This part ends the fixed half of a drone's folding arm and carries hinge and lock for the outer half, in pesticide mist; 1,800 a year. From the arm's axis at the joint face (x outward, y toward the hinge, mm) it takes a 30 mm tube ending at x = −12; a vertical 6 mm pivot, 25 long, at y = 25, with a knuckle of radius 7.4 and 13.6 high that turns 112°, until its horn, which reaches 9.2 from the pivot's axis, stops against this part; a 5 mm elastic peg at (−8.7, 19) that holds the folded arm by this horn; an 11 mm cable bundle at y = 4.5; and a sprung lock pin along y at x = 5.5, with a 10 mm body, 5 mm pull stem and 5.5 travel, entering the outer half at y = −16, whose 8 mm wide ramp reaches 9 past the face. Thrust bends the joint by 21.5 N·m and pulls 1,010 N on the pin, and play there must stay under 0.15.

Play under 0.15 mm means that pivot and lock bores must be cut accurately from the joint face. I mill the part from 6061-T6 billet and hold those bores to 0.05 mm of position.

On the hinge side a fork takes the knuckle. Its slot is 13.75 mm high, which leaves 0.15 mm of end play, and the ears above and below are over 5 mm thick. A 4.8 mm hole grips the elastic peg.

On the other side a block reaches 13 mm past the joint face, because the pin must cross into the outer half. Its 10 mm guide is 14.7 mm deep and houses pin and spring, with a 5.2 mm hole for the stem. A drain underneath lets liquid out, and a pocket clears the ramp.

The tube sits 37 mm deep in a slit sleeve, pinched by one M3 screw, and a small side screw stops it turning. The cable bore is 18 mm wide, and its mouth is rounded to 3 mm so that folding does not chafe the leads.

CAD program (CadQuery, mm):

```python
"""Inner fold half."""

from math import cos, radians, sin
import cadquery as cq

M3_CLEAR = 3.4
FIT = 0.15  # a socket is bored this much over its tube, which may come 0.1 over size
LEAD_IN = 0.5
TUBE_D = 30
CLOCK_D = 2
SLEEVE_D = 34
LUG_L, LUG_W, LUG_REACH, PINCH_R = 11, 12, 24.5, 20.5
SLIT_W, SLIT_SAW, SLIT_IN, SLIT_OFF = 1, 40, 11, 33  # the saw's centre stops SLIT_IN from the sleeve's end, SLIT_OFF from its axis
FOLD_L, BLOCK_L = 49, 12
BLOCK_FLAT, HINGE_SIDE, LOCK_SIDE, BLOCK_BLEND = 10, 17.5, 16, 7
CABLE_BORE, CABLE_Y, CABLE_MOUTH = 18, 4.5, 3  # lies toward the hinge and has a rounded mouth at the joint face
FOLD_PIN_X = 20
PIVOT_Y, PIVOT_D, PIVOT_L = 25, 6, 25
EAR_R, EAR_FLAT, EAR_ROOT, EAR_LEAD_IN, KNUCKLE_W = 7.4, 7, 21, 1, 11.6
BEARING_T = 1
END_PLAY = 0.15
FORK_Z, FORK_W, FORK_BACK = -KNUCKLE_W / 2 - BEARING_T, KNUCKLE_W + 2 * BEARING_T + END_PLAY, 9.5
CATCH_D = 5
CATCH_GRIP = 0.2
CATCH_AT = (-8.7, 19)
CATCH_FLOOR = -10
LATCH_GAP, LATCH_ROOT, LATCH_REACH, LATCH_H, LATCH_BACK, LATCH_L = 0.3, 21, 32, 30, 3, 13
LATCH_FACE = LOCK_SIDE + LATCH_GAP
LATCH_STEP = (BLOCK_L - LATCH_GAP, SLEEVE_D / 2 + LATCH_GAP)  # clears the outer half's sleeve
PIT_D, PIT_DEPTH, PIT_AT = 2, 3, [(6, -28), (6, -21.5)]  # two holes on top of the latch; blind, so that no spray gets in
DRAIN_D, DRAIN_Y = 2, -29.5  # under the lock's spring
RAMP_BACK = 8
RAMP_POCKET_L, RAMP_POCKET_W, RAMP_POCKET_H, RAMP_POCKET_R = 9.5, LATCH_FACE - RAMP_BACK + LATCH_GAP, 13.4, 2.5
LOCK_X = 5.5
LOCK_GUIDE_D = 10
LOCK_GUIDE_L = 14.7
KNOB_STEM_HOLE = 5.2


def polar(r, angle):
    return (r * cos(radians(angle)), r * sin(radians(angle)))


def sleeve(length):
    """A sleeve from its mouth at x = 0 along +x, with its pinch lug toward -y."""
    lug = cq.Workplane("XY", origin=(0, -LUG_REACH, 0)).box(LUG_L, LUG_REACH, LUG_W, centered=(False, False, True))
    return cq.Workplane("YZ").circle(SLEEVE_D / 2).extrude(length).union(lug)


def sleeve_cuts(depth, pin_x):
    """What a sleeve loses: socket, lead-in, saw slit, and the holes of the pinch screw and the clocking screw."""
    bore = (TUBE_D + FIT) / 2
    lead_in = cq.Solid.makeCone(bore + LEAD_IN, bore, LEAD_IN, cq.Vector(0, 0, 0), cq.Vector(1, 0, 0))
    slit = (
        cq.Workplane("XY", origin=(0, -SLIT_OFF, -SLIT_W / 2))
        .slot2D(2 * SLIT_IN + SLIT_SAW, SLIT_SAW)
        .extrude(SLIT_W)
    )
    pinch = cq.Workplane("XY", origin=(LUG_L / 2, -PINCH_R, 0))
    return (
        cq.Workplane("YZ").circle(bore).extrude(depth)
        .union(cq.Workplane(obj=lead_in))
        .union(slit)
        .union(pinch.circle(M3_CLEAR / 2).extrude(LUG_W / 2))
        .union(pinch.circle(3 / 2).extrude(-LUG_W / 2))  # M3
        .union(cq.Workplane("XZ", origin=(pin_x, 0, 0)).circle(CLOCK_D / 2).extrude(SLEEVE_D / 2))  # M2
    )


def fold_block(plan):
    """The middle of a fold half: its plan, cut to the section that both halves share."""
    half = [(PIVOT_Y + 2 * EAR_R, PIVOT_L / 2), (HINGE_SIDE, PIVOT_L / 2), (BLOCK_FLAT, SLEEVE_D / 2),
            (-BLOCK_FLAT, SLEEVE_D / 2), (-HINGE_SIDE, LATCH_H / 2), (-LATCH_REACH, LATCH_H / 2)]
    section = (
        cq.Workplane("YZ")
        .polyline(half + [(y, -z) for y, z in half[::-1]]).close()
        .extrude(FOLD_L, both=True)
        .edges("|X")
        .edges(cq.selectors.BoxSelector((-FOLD_L, -LATCH_REACH + 1, -SLEEVE_D), (FOLD_L, PIVOT_Y, SLEEVE_D)))
        .fillet(BLOCK_BLEND)
    )
    return plan.intersect(section)


def cable_way(face):
    """The leads' bore through a block, along z: rounded at the face, which lies at that z, and countersunk at the tube's seat."""
    bore, mouth = CABLE_BORE / 2, CABLE_BORE / 2 + CABLE_MOUTH
    mid_x, mid_z = polar(CABLE_MOUTH, 225)
    return (
        cq.Workplane("XZ")
        .moveTo(bore, face + CABLE_MOUTH)
        .lineTo(bore, BLOCK_L - LEAD_IN)
        .lineTo(bore + LEAD_IN, BLOCK_L)
        .lineTo(0, BLOCK_L)
        .lineTo(0, -1)
        .lineTo(mouth, -1)
        .lineTo(mouth, face)
        .threePointArc((mouth + mid_x, face + CABLE_MOUTH + mid_z), (bore, face + CABLE_MOUTH))
        .close()
        .revolve(360, (0, 0), (0, 1))
    )


step_x, step_y = LATCH_STEP
ear_x, ear_y = polar(EAR_R, 150)
ear = (
    cq.Workplane("XY").center(0, PIVOT_Y).circle(EAR_R).extrude(SLEEVE_D / 2, both=True)
    .cut(
        cq.Workplane("XY").center(0, PIVOT_Y - EAR_FLAT - EAR_R / 2)
        .rect(2 * EAR_R, EAR_R).extrude(SLEEVE_D / 2, both=True)
    )
)
plan = (
    cq.Workplane("XY")
    .polyline([(0, PIVOT_Y), (ear_x, PIVOT_Y + ear_y), (-BLOCK_L, EAR_ROOT), (-BLOCK_L, -LATCH_ROOT), (-LATCH_BACK, -LATCH_REACH),
               (LATCH_L, -LATCH_REACH), (LATCH_L, -step_y), (step_x, -step_y), (step_x, -LATCH_FACE), (0, -LATCH_FACE)])
    .close()
    .extrude(SLEEVE_D / 2, both=True)
    .edges("|Z and <Y").chamfer(2)
    .union(ear)
)

part = (
    fold_block(plan)
    .union(sleeve(FOLD_L - BLOCK_L).translate((-FOLD_L, 0, 0)))
    .cut(sleeve_cuts(FOLD_L - BLOCK_L, FOLD_L - FOLD_PIN_X).translate((-FOLD_L, 0, 0)))
    .cut(cable_way(0).rotate((0, 0, 0), (0, 1, 0), -90).translate((0, CABLE_Y, 0)))
)

# the fork, with a lead-in at its tips
low, high, flare = FORK_Z, FORK_Z + FORK_W, EAR_R - EAR_LEAD_IN
part = part.cut(
    cq.Workplane("XZ", origin=(0, HINGE_SIDE, 0))
    .polyline([(-FORK_BACK, low), (flare, low), (EAR_R + 1, low - EAR_LEAD_IN - 1),
               (EAR_R + 1, high + EAR_LEAD_IN + 1), (flare, high), (-FORK_BACK, high)])
    .close()
    .extrude(-3 * EAR_R)
)

pivot_lead_in = cq.Solid.makeCone(
    PIVOT_D / 2, PIVOT_D / 2 + LEAD_IN, LEAD_IN, cq.Vector(0, PIVOT_Y, PIVOT_L / 2 - LEAD_IN), cq.Vector(0, 0, 1)
)
part = (
    part
    .cut(cq.Workplane("XY", origin=(0, PIVOT_Y, PIVOT_L / 2)).circle(PIVOT_D / 2).extrude(-PIVOT_L))
    .cut(cq.Workplane(obj=pivot_lead_in))
    .cut(cq.Workplane("XY", origin=(*CATCH_AT, CATCH_FLOOR)).circle((CATCH_D - CATCH_GRIP) / 2).extrude(SLEEVE_D))
)

# room for the ramp
part = part.cut(
    cq.Workplane("XY", origin=(-RAMP_POCKET_L, -LATCH_FACE, 0))
    .box(RAMP_POCKET_L, RAMP_POCKET_W, RAMP_POCKET_H, centered=(False, False, True))
    .edges("|X").fillet(RAMP_POCKET_R)
)

# the lock's guide, and the hole for the knob's stem
lock = cq.Workplane("XZ", origin=(LOCK_X, -LATCH_FACE, 0))
part = (
    part
    .cut(lock.circle(LOCK_GUIDE_D / 2).extrude(LOCK_GUIDE_L))
    .cut(lock.circle(KNOB_STEM_HOLE / 2).extrude(LATCH_REACH))
    .cut(cq.Workplane("XY", origin=(0, 0, LATCH_H / 2)).pushPoints(PIT_AT).circle(PIT_D / 2).extrude(-PIT_DEPTH))
    .cut(cq.Workplane("XY", origin=(LOCK_X, DRAIN_Y, 0)).circle(DRAIN_D / 2).extrude(-LATCH_H / 2))
)

result = part
```
